63 A must pass from a clamped wire to a fuse clip through this part. Take the clamp screw's axis as height zero and the face that the wire touches as the plane from which forward is measured. The clip's flat base lies level at height 15 mm, from 6.1 to 18.1 mm forward, its centre 2.5 mm to the right of the clamp's. The clamp is a steel loop with a window 10 mm wide that slides over the free end; its screw presses from the front with 2.8 kN. Two housing ribs, 1.5 mm thick and 7.6 mm apart, stand at height 6.1 mm to hold the part lengthwise. The shop forms strip up to 2 mm thick. It runs at up to 105 °C, and 100,000 are made a year.

Low resistance decides the material: ETP copper, silver-plated. The bar is 9 mm wide to pass the 10 mm window, and 2 mm thick, the most the shop can form. That gives 63 / 18 = 3.5 A/mm2.

It is sheared from strip and bent once, at a right angle. The upright leg stands in the clamp and reaches 6.4 mm below the screw's axis, so the wire has support on both sides of it. The level leg lies on the clip's base and runs to its front edge, covering the full 12 mm for the weld.

Two notches, 1.9 mm long and 0.8 mm deep, fit over the ribs, so a pull on the wire goes into the housing and not into the clip. They leave 7.4 mm of width, where the density rises to 4.3 A/mm2 over a very short length.

The model, in OpenSCAD:

```openscad
// Lower tail. Forward is -x and up is +y: the face that the wire touches is at x = -22,
// the clamp screw's axis at y = 10. z runs across the bar from the middle of the clamp.

$fn = 96;
eps = 0.01;

RIB = 1.5;
LOWER = [-2.5, 10];
POCKET_H = 10.7;
TAIL_W = 9;
TAIL_T = 2;
TAIL_R = 1.6;
TAIL_Y = -23;
TAIL_REACH = 6.4;
TAIL_NOTCH = 0.8;
LINK_Y = -30.5;
LINK_Z = 29;
CLIP_W = 12;
LOWER_CLIP = [LINK_Y - 3.6, LINK_Z - 4];  // middle of the clip's base, and height of its upper face
LOWER_TAIL = [
    [TAIL_Y, LOWER[1] - TAIL_REACH],
    [TAIL_Y, LOWER_CLIP[1] + TAIL_T / 2],
    [LOWER_CLIP[0] - CLIP_W / 2, LOWER_CLIP[1] + TAIL_T / 2]
];
NOTCH_AT = TAIL_REACH + (POCKET_H + RIB) / 2;  // from the tail's tip
NOTCH_L = RIB + 0.4;

function arc(centre, r, from, to, steps = $fn / 4) =
    [for (i = [0 : steps])
        let (a = from + (to - from) * i / steps)
        centre + r * [cos(a), sin(a)]];

// Runs up from the first corner, then bends towards -x; radius is the inside of the bend
module strip(corners, radius, thickness, width) {
    tip = corners[0];
    end = corners[2];
    half = thickness / 2;
    centre = corners[1] - (radius + half) * [1, 1];

    translate([0, 0, -width / 2])
        linear_extrude(height = width)
            polygon(concat(
                [tip + [half, 0]],
                arc(centre, radius + thickness, 0, 90),
                [end + [0, half], end - [0, half]],
                arc(centre, radius, 90, 0),
                [tip - [half, 0]]
            ));
}

difference() {
    strip(LOWER_TAIL, TAIL_R, TAIL_T, TAIL_W);

    for (side = [-1, 1])
        translate([LOWER_TAIL[0][0], LOWER_TAIL[0][1] + NOTCH_AT, side * TAIL_W / 2])
            cube([2 * TAIL_T, NOTCH_L, 2 * TAIL_NOTCH], center = true);
}
```
